- Clamps a half-round rubber lip against the front of a plastic die half that coats a 28 mm conductor.
- Datum: the conductor's axis, which lies on the split between the two halves. This plate serves one half and must not cross the split.
- Lip: 28 mm outer radius and 2 mm thick, in a seat 1.6 mm deep. Inside a radius of 24 mm the seat opens into a pocket of soft foam. Its inner edge must stay free to flex on the line.
- Two M4 screws come through the die from behind, 21 mm either side of the axis and 30 mm from the split. They end 5 mm ahead of its face and must be held here. They are tightened before the die goes into its housing.
- A roller, 32 mm wide and centred on the axis, turns 4 mm ahead of the die's face. Its thinner ends stay 10 mm ahead.
- The housing is 80 mm wide inside and 52 mm deep.
- Wet with water-based slurry. 24 a year.

The plate itself is the nut, which saves two loose nuts and a spanner whenever the lip is changed. At 3 mm thick it clears the roller by 1 mm and gives M4 about four turns. The screws stand 5 − 3 = 2 mm out of it, and pass beside the roller's wide part with 21 − 2 − 16 = 3 mm to spare. Stainless 304 keeps those threads sound in the slurry, and the outline is simply laser cut and tapped.

Drawn flat onto the die, the plate squeezes the lip's rim by 2 − 1.6 = 0.4 mm. Its half-round opening has an 18 mm radius. That leaves a 10 mm wide band of rubber under the plate, while the inner edge can bend. Only the outer 28 − 24 = 4 mm of this band is pinched against the die; the rest lies on the foam. The opening's edge also stands 18 − 14 = 4 mm clear of the conductor.

The plate is 72 mm wide and reaches 36 mm from the axis, which puts metal round both screws and stays inside the housing. Its upper edges stop 0.1 mm short of the split, so the halves can close.

The model, in build123d:

```python
"""Lip plate. The nut plate of the two screws that draw die and lip together"""

from build123d import *

HEAD_GAP = 0.1
BACKING_T, BACKING_W, BACKING_H, BACKING_R = 3, 72, 36, 18  # the plate that clamps the lip's rim
JOINT_SCREWS = ((-21, -30), (21, -30))
DOWN = (Align.CENTER, Align.CENTER, Align.MAX)
WAYS = {"+x": Rot(0, 90, 0), "-x": Rot(0, -90, 0), "+y": Rot(-90, 0, 0), "-y": Rot(90, 0, 0), "+z": Rot(0, 0, 0), "-z": Rot(180, 0, 0)}


def at(way, *points):
    """Places at the points, each with its z axis turned that way."""
    return [Pos(*p) * WAYS[way] for p in points]


def bore(d, depth, places):
    """Holes into the piece being built, from the face that each place stands on."""
    with Locations(*places):
        Cylinder(d / 2, depth, align=DOWN, mode=Mode.SUBTRACT)


def outline(*corners):
    """A sketch through corners (x, y), or (x, y, radius) where one is rounded."""
    with BuildSketch() as sketch:
        with BuildLine():
            Polyline(*(c[:2] for c in corners), close=True)
        make_face()
        for corner in corners:
            if len(corner) > 2:
                fillet(sketch.vertices().sort_by_distance((*corner[:2], 0))[0], corner[2])
    return sketch.sketch


def span(sketch, plane, start, end, mode=Mode.ADD):
    """Extrudes a sketch from start to end along the normal of the plane."""
    extrude(plane.offset(start) * sketch, end - start, dir=plane.z_dir, mode=mode)


half = BACKING_W / 2
with BuildPart() as plate:
    span(outline((-half, -HEAD_GAP), (-half, -BACKING_H, 6), (half, -BACKING_H, 6), (half, -HEAD_GAP)), Plane.YZ, 0, BACKING_T)
    bore(2 * BACKING_R, BACKING_T, at("-x", (0, 0, 0)))
    bore(4, BACKING_T, at("-x", *((0, y, z) for y, z in JOINT_SCREWS)))

result = plate.part
```
